- Covers one of two aluminium feet on which a table-clamped meat grinder stands; keeps it from slipping and from marking lacquer.
- Datum: the foot's straight inner edge; lengths run outward.
- Foot: 18.5 mm long, about 16.5 mm wide, ending in a round toe of 8 mm radius. Thickness 3.4 mm at the inner edge, 2.7 at the toe. Its sole rises by 1° toward the toe.
- An upright as wide as the foot and 2.5 mm thick stands on the inner edge; the space inside it is free.
- The pad goes on from below, by hand, and stays on when the grinder is lifted.
- Load up to 950 N when the crank rocks the grinder.
- Water, meat juice. 100,000 a year, two per grinder.

TPE grips both wood and lacquer and stretches enough to snap on, so the pad needs no glue. It is an injection-moulded tray.

Its floor is 2 mm thick at the inner edge and grows to 2.3 mm at the toe, which takes up the sole's 1° and leaves the underside flat on the table. At 950 N the foot's sole bears on about 255 mm² of it, or 3.7 MPa.

The walls are 2 mm thick and 6.5 mm high, with 0.1 mm of play round the foot; the inner one stands in the free space beside the upright. Halfway along, a hook 5 mm long on each side reaches 0.5 mm over the foot's top. That is small enough to push past by hand.

Openings in the floor let two blades of the mould form the hooks' undersides. The blades shut off at only 1°, which will need care in the tool.

CAD program (FreeCAD, mm):

```python
"""Foot pad. A non-slip tray that snaps over a foot from below.

Z = 0 is its underside. Y runs outward, and the foot's inner edge lies at Y = 17.
"""

import FreeCAD as App
import Part
from FreeCAD import Vector
from math import acos, atan2, cos, hypot, pi, radians, sin, tan

DRAFT = 1.5
ARCH_R = 19.5
ARCH_T = 2.5
ARCH_L = 17.4
FOOT_REACH = 35.5
FOOT_T, SOLE_Z = 3.4, -80
SHOE_WALL, SHOE_H = 2, 6.5
SHOE_FLOOR, SHOE_PLAY = 2, 0.1
HOOK_Y, HOOK_L, HOOK_BARB = 25, 5, 0.5
RISE = tan(radians(DRAFT))


def sole_z(y):
    return SOLE_Z + (y - ARCH_R + ARCH_T) * tan(radians(1))


def shoe_plan(grow, z):
    """The outline of one foot, grown all round."""
    toe_r = ARCH_L / 2 - 0.7
    toe_y = FOOT_REACH - toe_r
    # the flanks run tangent into the round toe
    lean = acos(toe_r / hypot(ARCH_L / 2, toe_y)) - atan2(toe_y, ARCH_L / 2)
    heel_y = ARCH_R - ARCH_T
    heel_x = ARCH_L / 2 - heel_y * tan(lean)

    mid = (lean - pi / 2) / 2
    corner_x, corner_y = heel_x + grow * cos(mid), heel_y + grow * sin(mid)
    flank_x, flank_y = heel_x + grow * cos(lean), heel_y + grow * sin(lean)
    end_x = (toe_r + grow) * cos(lean)
    end_y = toe_y + (toe_r + grow) * sin(lean)

    heel_l = Vector(-heel_x, heel_y - grow, z)
    heel_r = Vector(heel_x, heel_y - grow, z)
    flank_l = Vector(-flank_x, flank_y, z)
    flank_r = Vector(flank_x, flank_y, z)
    end_l = Vector(-end_x, end_y, z)
    end_r = Vector(end_x, end_y, z)
    curves = [
        Part.LineSegment(heel_l, heel_r),
        Part.Arc(heel_r, Vector(corner_x, corner_y, z), flank_r),
        Part.LineSegment(flank_r, end_r),
        Part.Arc(end_r, Vector(0, FOOT_REACH + grow, z), end_l),
        Part.LineSegment(end_l, flank_l),
        Part.Arc(flank_l, Vector(-corner_x, corner_y, z), heel_l),
    ]
    return Part.Wire([c.toShape() for c in curves])


def shoe_block(grow, draft):
    """A solid on the foot's outline that widens upward."""
    top = grow + SHOE_H * tan(radians(draft))
    return Part.makeLoft([shoe_plan(grow, 0), shoe_plan(top, SHOE_H)], True, True)


SHOE_SEAT = App.Placement(
    Vector(0, 0, sole_z(0) - SOLE_Z + SHOE_FLOOR),
    App.Rotation(Vector(1, 0, 0), 1),
)
HOOK_X, HOOK_Z = ARCH_L / 2 - HOOK_Y * RISE, SHOE_FLOOR + FOOT_T


def shoe_windows():
    """The openings under the two hooks."""
    x, y, h = 1.8 / 2, (HOOK_L + 0.6) / 2, HOOK_Z + 1
    inset = h * tan(radians(1))
    # a wedge narrows along its Y, so stand it upright
    window = Part.makeWedge(
        -x, 0, -y, -y + inset, -x + inset,
        x, h, y, y - inset, x - inset,
    ).rotated(Vector(0, 0, 0), Vector(1, 0, 0), 90)
    return [
        window.translated(Vector(-HOOK_X + 0.4, HOOK_Y, -1)),
        window.translated(Vector(HOOK_X - 0.4, HOOK_Y, -1)),
    ]


shoe = shoe_block(SHOE_PLAY + SHOE_WALL - SHOE_H * RISE, DRAFT)
rims = [e for e in shoe.Edges if abs(e.Vertexes[0].Z - e.Vertexes[-1].Z) < 1e-6]
shoe = shoe.makeFillet(0.6, rims)

cavity = shoe_block(SHOE_PLAY, 2)
cavity.Placement = SHOE_SEAT
shoe = shoe.cut(cavity)

hook_profile = [
    (HOOK_X - HOOK_BARB, HOOK_Z),
    (HOOK_X + 1, HOOK_Z),
    (HOOK_X + 1, SHOE_H),
    (HOOK_X + 0.1, SHOE_H),
    (HOOK_X - HOOK_BARB, HOOK_Z + 0.3),
]
points = [Vector(x, HOOK_Y - HOOK_L / 2, z) for x, z in hook_profile]
hook = Part.Face(Part.makePolygon(points + points[:1])).extrude(Vector(0, HOOK_L, 0))
hooks = [hook, hook.mirror(Vector(0, 0, 0), Vector(1, 0, 0))]

result = shoe.multiFuse(hooks).cut(shoe_windows()).removeSplitter()
Part.show(result)
```
